- Tread for the second drive wheel of a machine that welds roofing sheets. It has to grip the sheet and keep the machine straight.
- Hub: aluminium, 84 mm in diameter and 18 mm wide, with its rim chamfered by 0.5 mm at the face toward the chassis and by 1 mm at the other. Datum: the hub's axis and its face toward the chassis.
- The pressing roller is keyed to the same axle, 153 mm away from middle to middle, and rolls on a diameter of 100 mm.
- Room: the hood's opening runs from 2.5 mm before the datum face to 21 mm beyond it, and ends 54 mm above the axis.
- Load: about 38 N on the roof, and at most the same as pull at the tread.
- It crosses plastic seams that may still be hot and soft, in sun and rain.
- 1,000 a year.

Roller and wheel turn at the same speed, so their diameters decide whether the machine runs straight. With this one 1 mm smaller, it would follow a curve of 153 × 100 / 1 = 15,300 mm, or about 15 m radius. The tread is therefore 100 mm, which leaves 8 mm of rubber on the 84 mm hub. It is as wide as the hub, 18 mm.

Silicone stands sun and heat, and softened roofing plastic does not stick to it. The grade is 35 Shore A.

The bore is plain, for bonding. A pull of 38 N at the tread is 45 N at the bore, spread over the 16.5 mm between the hub's chamfers, some 4,350 mm², or 0.01 MPa.

The outer edges are rounded to 1.5 mm so that they don't mark the sheet. The mould parts where one of these rounds meets the side face, 1.5 mm below the tread, which keeps flash off the rolling surface. Rubber this soft gives enough to come out past the round.

The model, in CadQuery:

```python
"""Far tyre."""

import cadquery as cq

ROLLER_D = 100
TYRE_BORE = 84
FAR_WHEEL_W = 18

width = FAR_WHEEL_W

tyre = (
    cq.Workplane("XY")
    .circle(ROLLER_D / 2)
    .extrude(width)
    .edges("%CIRCLE")
    .fillet(1.5)
    .cut(cq.Workplane("XY").circle(TYRE_BORE / 2).extrude(width))
)

result = tyre
```
